The top housing of a steering servo carries the whole unit in the car and closes over its gears. Datum: output axis, at the top face of the car's lugs; x runs toward the motor.

The lugs are 29 mm apart about x = 7.5, with M2 screws at 35 mm. The 28.5 x 13.3 mm middle case meets it at -2.0 on a film of sealant, with a 26.4 x 11.2 mm deck raised 0.5. Four 1.4 mm thread-forming screws, 1.6 mm in from the walls, reach +3.1.

Wheels up to 10.8 mm across turn at x = 0 and 6.5; their tops are at 7.55. A 1 mm pin at x = 6.5 ends at 9.85. The output's 7.13 mm journal ends at 9.5; above it a 6 mm stem carries a 6 x 0.8 O-ring. The horn sweeps at 11.5. A nub on the wheel, 56 degrees wide, radius 4.55 to 5.3, top at 8.55, faces away from the pin at neutral and must stop at ±100 degrees. Journal load: 57 N. Expect puddles. 100,000 yearly.

Bearing, pin seat and seal share one moulding in PBT-GF30, parted under the tabs, so that one core sets the centres.

The output runs in a 7.25 mm bore over 1.35 mm of length: 57 / (7.13 x 1.35) = 5.9 MPa. The same bore runs on round the O-ring, leaving a 0.625 mm gap that squeezes the cord by 22 %. A 0.5 mm lip shuts the ring in. The bore's mouth opens to 7.65 mm, wider than the ring's 7.6, so the cover slides over it without cutting it.

The pin enters 2.25 mm into a blind hole, which lets no water in. A block spanning 52 degrees each side of the pin ties its boss to the bearing sleeve, and its flanks stop the nub at ±100 degrees.

The tabs are 1.8 mm thick at the root and 1.6 at the tip, with 0.4 mm fillets on top. The case screws form their thread in 1.15 mm pilots, 5.7 mm deep, so the tips never bottom.

CAD program (FreeCAD, mm):

```python
"""Gear cover. z runs up from the servo's bottom face, so the top face of the car's lugs is at z = 19.7."""

import math
import FreeCAD as App
import Part
from FreeCAD import Vector

LENGTH = 28.5
WIDTH = 13.3
NEAR = -6.75  # the end wall away from the motor
FAR = NEAR + LENGTH
MIDDLE = (NEAR + FAR) / 2
WALL, GEAR_WALL = 1.2, 1  # the second round the gears
FLOOR = 1  # the roof's thickness
CORNER_R = 0.8
EDGE_R = 0.4
DRAFT = 0.6
SEAM_HIGH = 17.7
SLIP = 0.1  # half the room over the nub and the pin's end, and the stop block's overlap into the wall
DECK_TOP = 18.2
PAD_H = 0.2
SEAT_LEAD_IN = 0.2
TAB_Z, TAB_SPAN = 19.7, 41.2
TAB_ROOT_T, TAB_TIP_T = 1.8, 1.6
TAB_W, TAB_R = 11.4, 1.5
TAB_HOLE_D, TAB_HOLE_PITCH = 2.2, 35  # for M2 chassis screws
SHOULDER_Z, SHOULDER_W = 25.3, 0.9
LOW_DECK_Z, LOW_DECK_SETBACK = 27.5, 1.8
TOWER_D, TOWER_Z = 13.1, 30.8  # over the output
HUMP_X, HUMP_Z = 8, 30.5  # over the gear pin
HUMP_W = 7.7
TOWER_BEVEL = 0.8
PIP_D, PIP_Z = 2, 30.9  # the gate's pip
SCREW_L = 22
SCREW_INSET = 1.6
SCREW_CLEAR_D, SCREW_PILOT_D, TIP_ROOM = 1.6, 1.15, 0.6
HEAD_SEAT = 0.8
SCREWS = [(x, y) for x in (NEAR + SCREW_INSET, FAR - SCREW_INSET) for y in (SCREW_INSET - WIDTH / 2, WIDTH / 2 - SCREW_INSET)]
POST = 2 * SCREW_INSET  # the corner posts that the screws run in
MODULE = (0.2, 0.25, 0.3, 0.5)
PINION_TEETH = (9, 10, 9, 7)
WHEEL_TEETH = (52, 42, 34, 19)
FACE = (0.9, 1.5, 1, 4.8)
WHEEL_GAP, END_PLAY = 0.2, 0.05  # each of the two stacks has three times this end play
CENTRES = [m * (wheel + pinion) / 2 for m, wheel, pinion in zip(MODULE, WHEEL_TEETH, PINION_TEETH)]
PIN_X = CENTRES[3]  # the third stage's thick teeth run 0.05 outside their reference centres
WHEEL_Z = [DECK_TOP + PAD_H + END_PLAY]  # the wheels' undersides
for face in FACE[:3]:
    WHEEL_Z.append(WHEEL_Z[-1] + face + WHEEL_GAP)
WHEEL_TOP = WHEEL_Z[3] + FACE[3]
BEARING_Z = WHEEL_TOP + END_PLAY  # the cover's thrust face over both stacks
PIN_D = 1
PIN_L = 12
PIN_BOSS_D = 3
PIN_SEAT = 0.85
PIN_PLAY = 0.01
PIN_Z = DECK_TOP + PAD_H - PIN_SEAT
BORE_D, BEARING_L = 7.25, 1.35
MOUTH_D, MOUTH_H = 7.65, 0.55  # a lead-in of 20 degrees, wider than the O-ring
JOURNAL_TOP = BEARING_Z + MOUTH_H + BEARING_L
STEM_HOLE_D = 6.3
RING_ROOM = 1.1
SLEEVE_R, TRACK_R = 4.45, 5.45  # the nub runs between them
NUB_ANGLE = 56
NUB_H = 1
CEILING = WHEEL_TOP + NUB_H + 2 * SLIP
STOP_ANGLE = 100
UP = Vector(0, 0, 1)


def four_corners(z, quarter):
    """A level wire round the case's middle, from the points of one corner. The middle three points are an arc."""
    corners = []
    for sx, sy in ((1, 1), (-1, 1), (-1, -1), (1, -1)):
        corner = [Vector(MIDDLE + sx * x, sy * y, z) for x, y in quarter]
        corners.append(corner if sx == sy else corner[::-1])
    mid = len(quarter) // 2
    edges = []
    for i, corner in enumerate(corners):
        edges += Part.makePolygon([corners[i - 1][-1]] + corner[:mid]).Edges
        edges.append(Part.Arc(*corner[mid - 1:mid + 2]).toShape())
        if len(corner) > 3:
            edges += Part.makePolygon(corner[mid + 1:]).Edges
    return Part.Wire(edges)


def rounded_rectangle(z, length, width, r):
    x, y = length / 2, width / 2
    bow = r * (1 - math.sqrt(0.5))
    return four_corners(z, [(x, y - r), (x - bow, y - bow), (x - r, y)])


def case_outline(z, inset=0):
    return rounded_rectangle(z, LENGTH - 2 * inset, WIDTH - 2 * inset, CORNER_R - inset)


def room_outline(z, wall=WALL, inset=0):
    """The room between the walls and the four screw posts."""
    x, y = LENGTH / 2, WIDTH / 2
    r = SCREW_INSET + inset
    screw_x, screw_y = x - SCREW_INSET, y - SCREW_INSET
    return four_corners(z, [
        (x - wall - inset, y - POST - inset),
        (screw_x, y - POST - inset),
        (screw_x - r * math.sqrt(0.5), screw_y - r * math.sqrt(0.5)),
        (x - POST - inset, screw_y),
        (x - POST - inset, y - wall - inset),
    ])


def hump_outline(z, width, inset=0):
    r = width / 2 - inset
    return Part.Wire([
        Part.LineSegment(Vector(0, -r, z), Vector(HUMP_X, -r, z)).toShape(),
        Part.Arc(Vector(HUMP_X, -r, z), Vector(HUMP_X + r, 0, z), Vector(HUMP_X, r, z)).toShape(),
        Part.LineSegment(Vector(HUMP_X, r, z), Vector(0, r, z)).toShape(),
        Part.Arc(Vector(0, r, z), Vector(-r, 0, z), Vector(0, -r, z)).toShape(),
    ])


def narrowing(height):
    return height * math.tan(math.radians(DRAFT))


def drafted(outline, z, height, *sizes):
    """The level outline drawn up, narrowing as it goes."""
    return Part.makeLoft([outline(z, *sizes), outline(z + height, *sizes, inset=narrowing(height))], True, True)


def drafted_round(z, height, d):
    return Part.makeCone(d / 2, d / 2 - narrowing(height), height, Vector(0, 0, z))


def rim(part, z):
    """The edges of the level face at height z."""
    return [e for e in part.Edges if abs(e.CenterOfMass.z - z) < 0.01]


def across(points):
    """The x, z profile drawn across the whole width."""
    corners = [Vector(x, -WIDTH, z) for x, z in points]
    return Part.Face(Part.makePolygon(corners + corners[:1])).extrude(Vector(0, 2 * WIDTH, 0))


def countersunk(x, y, z, r, sink_r, depth, angle=60):
    """A blind hole that goes up from z."""
    hole = Part.makeCylinder(r, depth, Vector(x, y, z))
    return hole.fuse(Part.makeCone(sink_r, 0, sink_r / math.tan(math.radians(angle / 2)), Vector(x, y, z)))


roof = LOW_DECK_Z - FLOOR
cover = drafted(case_outline, TAB_Z, LOW_DECK_Z - TAB_Z)
cover = cover.makeFillet(EDGE_R, rim(cover, LOW_DECK_Z))
cover = cover.fuse(Part.Face(case_outline(TAB_Z)).extrude(Vector(0, 0, SEAM_HIGH - TAB_Z))).removeSplitter()

# Shoulder and slope at the motor's end
cover = cover.cut(across([(FAR, SHOULDER_Z), (FAR, LOW_DECK_Z), (FAR - LOW_DECK_SETBACK, LOW_DECK_Z), (FAR - SHOULDER_W, SHOULDER_Z)]))

# Tower over the output, hump over the gear pin
tower = drafted_round(roof, TOWER_Z - roof, TOWER_D)
tower = tower.makeChamfer(TOWER_BEVEL, rim(tower, TOWER_Z))
cover = cover.fuse(tower).removeSplitter()
hump = drafted(hump_outline, LOW_DECK_Z, HUMP_Z - LOW_DECK_Z, HUMP_W)
hump = hump.makeChamfer(TOWER_BEVEL, rim(hump, HUMP_Z))
cover = cover.fuse(hump).removeSplitter()
pip = Part.makeCone(PIP_D / 2, PIP_D / 2 - 0.1, PIP_Z - HUMP_Z, Vector(HUMP_X, 0, HUMP_Z))
cover = cover.fuse(pip).removeSplitter()

# Mounting tabs, thinner toward their tips
tabs = Part.Face(rounded_rectangle(TAB_Z, TAB_SPAN, TAB_W, TAB_R)).extrude(Vector(0, 0, TAB_ROOT_T))
half = [(TAB_SPAN / 2 + 0.1, 0), (TAB_SPAN / 2 + 0.1, TAB_TIP_T), (LENGTH / 2 - WALL / 2, TAB_ROOT_T)]
tabs = tabs.common(across([(MIDDLE + x, TAB_Z + z) for x, z in half + [(-x, z) for x, z in half[::-1]]]))
cover = cover.fuse(tabs).removeSplitter()
roots = [
    e for e in cover.Edges
    if TAB_Z + TAB_TIP_T + 0.1 < e.CenterOfMass.z < TAB_Z + TAB_ROOT_T and e.BoundBox.YLength > TAB_W / 2
]
cover = cover.makeFillet(EDGE_R, roots)
for x in (MIDDLE - TAB_HOLE_PITCH / 2, MIDDLE + TAB_HOLE_PITCH / 2):
    cover = cover.cut(Part.makeCylinder(TAB_HOLE_D / 2, TAB_ROOT_T + 2, Vector(x, 0, TAB_Z - 1)))

# Gear room: it follows the roof's steps
room = drafted(room_outline, SEAM_HIGH, roof - SEAM_HIGH, GEAR_WALL)
room = room.cut(across([(FAR, SHOULDER_Z - FLOOR), (FAR, roof), (FAR - LOW_DECK_SETBACK - FLOOR, roof), (FAR - SHOULDER_W - FLOOR, SHOULDER_Z - FLOOR)]))
cover = cover.cut(room)
cover = cover.cut(drafted_round(roof, CEILING - roof, 2 * TRACK_R))
hump_room = drafted(hump_outline, roof, HUMP_Z - FLOOR - roof, HUMP_W - 2 * WALL)
hump_room = hump_room.cut(Part.makeCylinder(TRACK_R + SLIP, TOWER_Z - CEILING, Vector(0, 0, CEILING)))
cover = cover.cut(hump_room).removeSplitter()

# The output's bearing sleeve, and a block that ties it to the pin's boss and stops the nub with both its flanks
stop = 180 - NUB_ANGLE / 2 - STOP_ANGLE
sleeve = Part.makeCylinder(SLEEVE_R, CEILING - BEARING_Z, Vector(0, 0, BEARING_Z))
cover = cover.fuse(sleeve).removeSplitter()
block = Part.makeCylinder(TRACK_R + SLIP, CEILING - BEARING_Z, Vector(0, 0, BEARING_Z), UP, 2 * stop)
cover = cover.fuse(block.rotated(Vector(0, 0, 0), UP, -stop)).removeSplitter()

# Boss and blind seat for the gear pin
boss = Part.makeCylinder(PIN_BOSS_D / 2, HUMP_Z - FLOOR - BEARING_Z, Vector(PIN_X, 0, BEARING_Z))
cover = cover.fuse(boss).removeSplitter()
cover = cover.cut(countersunk(PIN_X, 0, BEARING_Z, (PIN_D + PIN_PLAY) / 2, PIN_D / 2 + SEAT_LEAD_IN, PIN_Z + PIN_L + 2 * SLIP - BEARING_Z))

# One bore takes the journal and, above it, the O-ring
bore, hole, lip = BORE_D / 2, STEM_HOLE_D / 2, JOURNAL_TOP + RING_ROOM
profile = [(0, BEARING_Z), (MOUTH_D / 2, BEARING_Z), (bore, BEARING_Z + MOUTH_H), (bore, lip), (hole, lip), (hole, TOWER_Z), (0, TOWER_Z), (0, BEARING_Z)]
profile = Part.Face(Part.makePolygon([Vector(x, 0, z) for x, z in profile]))
cover = cover.cut(profile.revolve(Vector(0, 0, 0), UP, 360))

# Pilot holes with a lead-in for the case screws
for x, y in SCREWS:
    cover = cover.cut(countersunk(x, y, SEAM_HIGH, SCREW_PILOT_D / 2, SCREW_CLEAR_D / 2, HEAD_SEAT + SCREW_L + TIP_ROOM - SEAM_HIGH))

result = cover.removeSplitter()
Part.show(result)
```
